Each leg of a pallet truck rolls on two polyurethane rollers in tandem, 85 mm in diameter and 70 mm wide. A pair of side plates on a middle pivot shares the load between them, and you're designing that plate. Datum is the pivot, 42.5 mm above the floor. The roller axles lie 55 mm ahead and 55 mm behind, level with it. Pivot and axles are 20 mm bars; the axles mustn't turn or slide in the plates. A 1 mm shim sits on each roller face, and the slot in the leg is 89 mm wide. Other stops limit the swing to about 5° each way. A leg carries 850 kg, so one plate takes 4.2 kN at its pivot. Floors are dusty and sometimes wet. 600 plates a year.

Between the shim, 36 mm from the centre line, and the slot's wall at 44.5 mm there is room for an 8 mm plate with 0.5 mm to spare. I laser-cut it from S355, ream the three 20 mm holes in line and zinc plate it against the wet.

The shape is a plain slot, 150 mm long and 40 mm high with round ends, which leaves 10 mm of metal round each hole. The worst section is at the pivot: 2.1 kN × 55 mm is 115 N m, and with the hole taken out that makes 61 MPa. The plate's lower edge stays 22.5 mm above the floor when level.

To hold the axles, each end hole is crossed by an upright 4 mm hole through the full height for a spring pin. The pivot's hole has none, since the plate has to swing on it.

The model, in FreeCAD:

```python
"""Rocker. Two of these carry a leg's two rollers, and share its load between them."""

import FreeCAD as App
import Part
from FreeCAD import Vector

LOAD_PITCH = 110
AXLE_D = 20
ROCKER_T = 8
ROCKER_H = 40
AXLE_PIN = 4
SIDES = (1, -1)
DOWN = Vector(0, 0, -1)
ACROSS = Vector(1, 0, 0)
OVERRUN = 1  # the cutters pass this far beyond the faces


def bore(shape, diameter, start, way, length):
    """The shape with a round hole right through it, from a start along a way."""
    cutter = Part.makeCylinder(
        diameter / 2, length + 2 * OVERRUN, start - way * OVERRUN, way
    )
    return shape.cut(cutter)


x = -ROCKER_T / 2
y = LOAD_PITCH / 2
r = ROCKER_H / 2

outline = Part.Wire([
    Part.LineSegment(Vector(x, -y, -r), Vector(x, y, -r)).toShape(),
    Part.Arc(Vector(x, y, -r), Vector(x, y + r, 0), Vector(x, y, r)).toShape(),
    Part.LineSegment(Vector(x, y, r), Vector(x, -y, r)).toShape(),
    Part.Arc(Vector(x, -y, r), Vector(x, -y - r, 0), Vector(x, -y, -r)).toShape(),
])
rocker = Part.Face(outline).extrude(ACROSS * ROCKER_T)

for k in (-1, 0, 1):
    rocker = bore(rocker, AXLE_D, Vector(x, k * LOAD_PITCH / 2, 0), ACROSS, ROCKER_T)
for side in SIDES:
    rocker = bore(rocker, AXLE_PIN, Vector(0, side * LOAD_PITCH / 2, ROCKER_H / 2), DOWN, ROCKER_H)

result = rocker
Part.show(result)
```
